A capacitive sensor circuit on a small card must be screened from a 100 kHz power converter and a high-voltage amplifier in the same case. The screen sits on the card's top face and connects to its ground along the edge. From the card's centre, the card measures 36 mm in x and 64 mm in y. Its M3 screws, with 5.6 mm heads, are at (±12, -28) and (0, 28) and must stay reachable. Connector pins stand 1.4 mm out of the card within x = -12 to 13 and y = 15 to 21, and have to be covered too. There is no load beyond handling, and the air is that of a dry room, warmed inside the case. 600 a year are needed.

A five-sided box soldered to the card screens best, and at 600 a year it can be folded from a laser-cut cross without a press tool. Steel DC01 at 0.5 mm folds easily and holds its shape; tinning lets the rim be soldered.

The box is 32 x 46 mm outside. That leaves 2 mm of card along each long side for the solder joint, and 2.2 mm between the end walls and the screw heads. Inside it is 31 x 45 mm, so the connector pins lie under it. It stands 6 mm high, with 5.5 mm clear inside, well above the 1.4 mm pins.

All four bends have a 0.5 mm inner radius. The walls stop 1 mm short of the outer corners, so the bends do not run into each other. The slit left at each corner is about 0.7 mm wide, far too small to matter at 100 kHz.

The part in FreeCAD (millimetres):

```python
"""Shield."""

import math

import FreeCAD as App
import Part
from FreeCAD import Vector

SHIELD_W, SHIELD_L, SHIELD_H, SHIELD_T, SHIELD_R = 32, 46, 6, 0.5, 0.5


def channel_section(width, height, t, r):
    """Sheet bent to a U that opens downward, its edges on y = 0."""
    x = width / 2
    cx, cy = x - r - t, height - r - t  # centre of the right-hand bend

    def bend_point(side, radius, angle):
        a = math.radians(angle)
        return Vector(side * (cx + radius * math.cos(a)), cy + radius * math.sin(a), 0)

    def bend(side, radius, start, end):
        points = [bend_point(side, radius, a) for a in (start, 45, end)]
        return Part.Arc(*points).toShape()

    def line(x1, y1, x2, y2):
        return Part.LineSegment(Vector(x1, y1, 0), Vector(x2, y2, 0)).toShape()

    wire = Part.Wire([
        line(x, 0, x, cy),
        bend(1, r + t, 0, 90),
        line(cx, height, -cx, height),
        bend(-1, r + t, 90, 0),
        line(-x, cy, -x, 0),
        line(-x, 0, -x + t, 0),
        line(-x + t, 0, -x + t, cy),
        bend(-1, r, 0, 90),
        line(-cx, height - t, cx, height - t),
        bend(1, r, 90, 0),
        line(x - t, cy, x - t, 0),
        line(x - t, 0, x, 0),
    ])
    return Part.Face(wire)


channels = []
for turn, across, along in ((0, SHIELD_W, SHIELD_L), (90, SHIELD_L, SHIELD_W)):
    half = along / 2 - SHIELD_R - SHIELD_T
    section = channel_section(across, SHIELD_H, SHIELD_T, SHIELD_R)
    section.translate(Vector(0, 0, -half))
    channel = section.extrude(Vector(0, 0, 2 * half))
    channel.rotate(Vector(0, 0, 0), Vector(1, 0, 0), 90)
    channel.rotate(Vector(0, 0, 0), Vector(0, 0, 1), turn)
    channels.append(channel)

shield = channels[0].fuse(channels[1]).removeSplitter()

result = shield
Part.show(result)
```
